We need the outer body of a folding propeller blade for a spraying drone; it turns anticlockwise from above. A core of hot glass-filled nylon is laid in your mould and becomes part of the blade.

Origin: the blade's pivot, 38 mm from the rotor's axis. The tip must stay within 660 mm of that axis. A 12 mm sleeve passes through the eye. The plates above and below are 16 mm apart, less two 34 mm washers of 1 mm and a 1.2 mm spring.

The core's eye is 30 mm across and 6.2 thick. Beyond it, the core is 28 mm wide and 5.8 thick at 34 mm, 46 and 5 at 100, 39 and 2.4 at 250, and 18 and 1.6 at its end at 400. Two pips centre it in your mould, 210 and 375 mm out and 4 and 6 mm ahead of the pivot's line. They are 3.6 mm across at the core's middle and taper out through your skin, above and below.

A blade lifts 64 N at 1,700 rpm and 135 N at 2,500, where it pulls outward with about 4.6 kN. Humid heat to 40 °C. We can't process carbon fibre. 80,000 a year.

Without carbon, stiffness has to come from thickness. I use PA6-GF30, the core's own family, so that the second shot can fuse with it.

The eye is 36 mm across and 12.8 mm thick, which fills the 16 mm between the plates once washers and spring are in. Beside the bore it has (36 - 12.2) × 12.8 = 305 mm², so 4.6 kN gives 15 MPa.

From a shank about 35 mm wide, the blade broadens to about 80 mm at 150 mm from the pivot and narrows to about 32 at the tip, 597 mm out. Pitch falls from about 18° at 100 mm to 7° at the tip, since the outer part moves faster. Thickness drops from 12.4 mm to about 8.6 at 250 mm and 2.4 at the tip.

Over the core this leaves a skin of about 3 mm, which cools without voids. The mould parts along the camber line. The fusion must be proved by cutting up first shots and by spin tests.

The part in build123d (millimetres):

```python
"""Blade CCW."""

import functools
import math
from build123d import *

ROOT_D = 36
ROOT_T = 12.8
SLEEVE_D = 12
BLADE_ROWS = [(4, 15.5, -15.5, 0, 12.4, 10.5, 0, 0), (34, 15.5, -16, 0, 12.4, 9, 0, 0), (60, 19, -28, 15, 12.2, 3, 1, 0),
              (100, 25, -49, 19, 11.4, 0.9, 1.9, 0), (150, 27, -55, 17, 10.2, 0.9, 2, 0.5), (250, 26, -48, 13, 8.6, 0.9, 1.9, 2),
              (400, 22, -35, 9.5, 6.1, 0.9, 1.4, 5), (530, 19, -25, 7.5, 3.7, 0.9, 1.1, 8),
              (597, 14, -18, 7, 2.4, 0.9, 0.8, 10)]
CORE_ROWS = [(4, 12, -12, 0, 5.8, 4.6, 0, 0), (34, 12, -13, 0, 5.8, 3.6, 0, 0), (60, 15, -19, 14.5, 5.7, 1.8, 0.5, 0.4),
             (100, 21, -26, 17.5, 5, 1.4, 0.7, 1), (150, 22, -26, 15.5, 3.8, 1.4, 0.6, 1.6), (250, 21, -18, 11, 2.4, 1.4, 0.5, 3.2),
             (400, 15, -3, 7, 1.6, 1.4, 0.1, 6.3)]
CORE_D, CORE_T, CORE_PIPS = 30, 6.2, [(210, 4, 4), (375, 6, 6.7)]  # pips centre it in the second mould
CUT = Mode.SUBTRACT
Y = Vector(0, 1, 0)
Z = Vector(0, 0, 1)
ORIGIN = Vector(0, 0, 0)


def sin(degrees):
    return math.sin(math.radians(degrees))


def tan(degrees):
    return math.tan(math.radians(degrees))


def outline(plane, corners):
    """A sketch through corners (x, y) or (x, y, radius)."""
    runs = []
    for before, corner, after in zip(corners[-1:] + corners[:-1], corners, corners[1:] + corners[:1]):
        here = Vector(corner[:2])
        if len(corner) < 3 or not corner[2]:
            runs.append([here])
            continue
        back, on = (Vector(before[:2]) - here).normalized(), (Vector(after[:2]) - here).normalized()
        half = back.get_angle(on) / 2
        reach = corner[2] / tan(half)
        runs.append([here + back * reach, here + (back + on).normalized() * (corner[2] / sin(half) - corner[2]), here + on * reach])
    edges = []
    for run, following in zip(runs, runs[1:] + runs[:1]):
        if len(run) == 3:
            edges.append(Edge.make_three_point_arc(*run))
        if (following[0] - run[-1]).length > 1e-6:
            edges.append(Edge.make_line(run[-1], following[0]))
    return plane * Face(Wire(edges))


def inset(corners, by):
    """The same corners with every side moved inward."""
    turn = math.copysign(1, sum(a[0] * b[1] - a[1] * b[0] for a, b in zip(corners, corners[1:] + corners[:1])))
    moved = []
    for before, corner, after in zip(corners[-1:] + corners[:-1], corners, corners[1:] + corners[:1]):
        here = Vector(corner[:2])
        a, b = (here - Vector(before[:2])).normalized(), (Vector(after[:2]) - here).normalized()
        here += Z.cross(a + b) * (turn * by / (1 + a.dot(b)))
        radius = max(corner[2] - math.copysign(1, turn * a.cross(b).Z) * by, 0.2) if len(corner) > 2 and corner[2] else 0
        moved.append((here.X, here.Y, radius))
    return moved


def box(x0, x1, y0, y1, r=0):
    return [(x0, y0, r), (x1, y0, r), (x1, y1, r), (x0, y1, r)]


def lofted(sketches, ruled=True):
    return Solid.make_loft([sketch.outer_wire() for sketch in sketches], ruled)


def prism(plane, corners, height, draft=0, both=False, along=None):
    """An extrusion that narrows by its draft; both: to each side of the plane; along: at a slant."""
    step = plane.z_dir * height if along is None else along * (height / along.dot(plane.z_dir))
    if not draft:
        return Solid.extrude(outline(plane, corners).moved(Pos(-step if both else ORIGIN)), step * (2 if both else 1))
    end = outline(plane, inset(corners, step.length * tan(draft)))
    return lofted([end.moved(Pos(-step))] * both + [outline(plane, corners), end.moved(Pos(step))])


def turned(profile, start=ORIGIN, direction=Z):
    """A body of revolution from its (radius, height) corners."""
    return Plane(Vector(start), z_dir=direction) * Solid.revolve(outline(Plane.XZ, profile), 360, Axis.Z)


def blade_rows(rows):
    """Rows at even steps, each the mean over its stretch of the span."""
    def row_at(x):
        a, b = next(pair for pair in zip(rows, rows[1:]) if x <= pair[1][0] or pair[1] == rows[-1])
        return [p + (q - p) * (x - a[0]) / (b[0] - a[0]) for p, q in zip(a, b)]
    start, span = rows[0][0], rows[-1][0] - rows[0][0]
    return [[sum(column) / 5 for column in zip(*(row_at(start + span * k / 24 + d) for d in (-20, -10, 0, 10, 20)))] for k in range(25)]


def aerofoil(row, side):
    """Points of a blade section from the leading edge: side 1 its back, -1 its face, 0 its camber line. It is thickest at a quarter chord."""
    x, lead, trail, pitch, thick, edge, camber, rise = row
    points = []
    for s in (0, 0.04, 0.14, 0.3, 0.5, 0.75, 1):
        y = lead + (trail - lead) * s
        half = edge / 2 + (thick - edge) * 1.54 * math.sqrt(s) * (1 - s) ** 1.5
        points.append(Vector(x, y, rise + y * tan(pitch) + 4 * camber * s * (1 - s) + side * half))
    return points


def blade_section(row):
    back, face, steps = aerofoil(row, 1), aerofoil(row, -1), [0, 0.07, 0.18, 0.33, 0.52, 0.76, 1]
    nose, tail = (Edge.make_three_point_arc(back[k], (back[k] + face[k]) / 2 + Y * (crown * (back[k] - face[k]).Z), face[k])
                  for k, crown in ((0, 0.16), (-1, -0.16)))
    return Wire([Edge.make_spline(back, parameters=steps), tail, Edge.make_spline(face, parameters=steps), nose])


def blade_blank(rows, eye_d, eye_t):
    """Turns anticlockwise, seen from above."""
    r, h = eye_d / 2, eye_t / 2
    with BuildPart() as blank:
        add(Solid.make_loft([blade_section(row) for row in blade_rows(rows)]))
        add(turned([(0, -h), (r - 0.08, -h, 0.8), (r, 0), (r - 0.08, h, 0.8), (0, h)]).rotate(Axis.Z, 90)
            & prism(Plane.XY, box(0.15 - r, 20, -20, 20), 8, 0.6, both=True))
    return blank.part


def blade_bore():
    h, r = ROOT_T / 2, SLEEVE_D / 2 + 0.1
    return turned([(0, -h), (r + 0.08, -h), (r, 0), (r + 0.08, h), (0, h)]).rotate(Axis.Z, 180)


def core_pips():
    return [turned([(0, -7), (0.9, -7), (1.8, 0), (0.9, 7), (0, 7)], at) for at in CORE_PIPS]


@functools.cache
def make_blade():
    """Fused with its core, it is solid: in warm, wet nylon it is free of flutter beyond the motor's 3080 rpm."""
    with BuildPart() as blade:
        add(blade_blank(BLADE_ROWS, ROOT_D, ROOT_T))
        for room in (blade_bore(), blade_blank(CORE_ROWS, CORE_D, CORE_T), *core_pips()):
            add(room, mode=CUT)
    return blade.part


result = make_blade()
```
